- Carries a lithium pack above the circuit board in a forearm box, and keeps it away from the switches' terminals.
- Datum: the board's top face, z 0, and the box's centre; x runs to the rear.
- The pack is 25 × 47 × 20 mm (x, y, z), weighs 45 g and is centred at x −11.3. Its leads leave at the rear, near the top, at the +y end.
- Plugs on the board stand up to 4.6 mm high under the pack. Behind it, the panel's plug and socket stand 7.8 mm high; they begin at x 2.95 and lie between y −18.75 and −14.25.
- Fixing: M2.5 threads under the 1.6 mm board at (−13, ±25).
- The hood comes down from above. Its front wall is at x −25.5 and its roof at z 29.4, with a 4 mm foam pad. Two of its bosses, 7 mm across, pass at (−23.5, ±28).
- Terminals on the rear panel reach forward to x 7.5.
- The pack must lift out once the hood is off.
- 40 a year.

The pack has to stand over the plugs, so the tray is a shallow box on two legs, printed in one piece in PA12 powder. Its floor lies 5.1 mm above the board and clears the plugs by 0.5 mm.

The legs stand on the board at its two front screws, so the same screws hold board and tray. Their heads sit in 5.4 mm bores below the tray's floor, where they can't touch the pack.

The pocket is 25.6 × 48 mm. Most of the wall stands only 5.5 mm above the floor, so the pack is easy to grasp. The rear wall goes up 21 mm, past the pack's top, and stands between it and the terminals, 4.8 mm away from them. A notch in its upper corner lets the leads out.

The front corners are cut away by 8 mm circles, so the hood's bosses can pass. These circles just touch the pocket, so a side wall beside them would thin to nothing at x −23.5 and wouldn't print soundly there. Both side walls are therefore cut away above the floor from the front wall back to x −21, where they are 0.9 mm thick. The pack's top comes to 26.6 mm, so the hood squeezes its foam pad by 1.2 mm and holds the pack down without a strap.

The part in CadQuery (millimetres):

```python
"""Battery tray. Heights count from the forearm's axis: the board's top face, z 0 in the brief, is at z 45.6 here."""

import cadquery as cq

BOSS_D = 7
SCREW_HOLE = 2.9
BOX_TOP = 77
CORNER_SCREWS = [(x, y) for x in (-23.5, 23.5) for y in (-28, 28)]
BOARD_Z = 44
BOARD_T = 1.6
TRAY_SCREWS = [(-13, -25), (-13, 25)]
BOARD_TOP = BOARD_Z + BOARD_T
BATTERY_SIZE, BATTERY_X, TRAY_Z, TRAY_FLOOR, TRAY_WALL = (25, 47, 20), -11.3, 50.7, 1.5, 1.2
BATTERY_Z = TRAY_Z + TRAY_FLOOR
BATTERY_LEADS_Z = 68
SIDE_WALL_X = -21  # the side walls' front ends


def level(z):
    return cq.Workplane("XY", origin=(0, 0, z))


def block(x, y, z):
    size = [b - a for a, b in (x, y, z)]
    return cq.Workplane("XY").box(*size, centered=False).translate((x[0], y[0], z[0]))


def cylinders(points, z, d, height):
    return level(z).pushPoints(points).circle(d / 2).extrude(height)


length, width, high = BATTERY_SIZE
front, rear = BATTERY_X - length / 2 - 0.3, BATTERY_X + length / 2 + 0.3

part = (
    level(TRAY_Z)
    .center(BATTERY_X, 0)
    .rect(rear - front + 2 * TRAY_WALL, width + 1 + 2 * TRAY_WALL)
    .extrude(TRAY_FLOOR + high + 1)
    .edges("|Z")
    .fillet(1)
)
# The rear wall stays full height, between the pack and the panel's terminals
part = part.cut(block((front - TRAY_WALL, rear - 3), (-width, width), (TRAY_Z + 7, BOX_TOP)))
part = (
    part.union(cylinders(TRAY_SCREWS, BOARD_TOP, 7.6, BATTERY_Z - BOARD_TOP))
    .cut(cylinders(TRAY_SCREWS, BOARD_TOP, SCREW_HOLE, 3))
    .cut(cylinders(TRAY_SCREWS, BOARD_TOP + 2.4, 5.4, 20))
)
part = part.cut(block((front, rear), (-width / 2 - 0.5, width / 2 + 0.5), (BATTERY_Z, BOX_TOP)))
# The side walls stop short of the front corners, where the way for the hood's bosses would thin them to nothing
part = part.cut(block((front, SIDE_WALL_X), (-width, width), (BATTERY_Z, BOX_TOP)))
part = part.cut(cylinders(CORNER_SCREWS[:2], BOARD_TOP, BOSS_D + 1, 20))  # way for the hood's bosses
part = part.cut(
    block((rear - 4, rear + TRAY_WALL), (width / 2 - 6, width), (BATTERY_LEADS_Z - 3, BOX_TOP))
)  # way out for the battery's leads

result = part
```
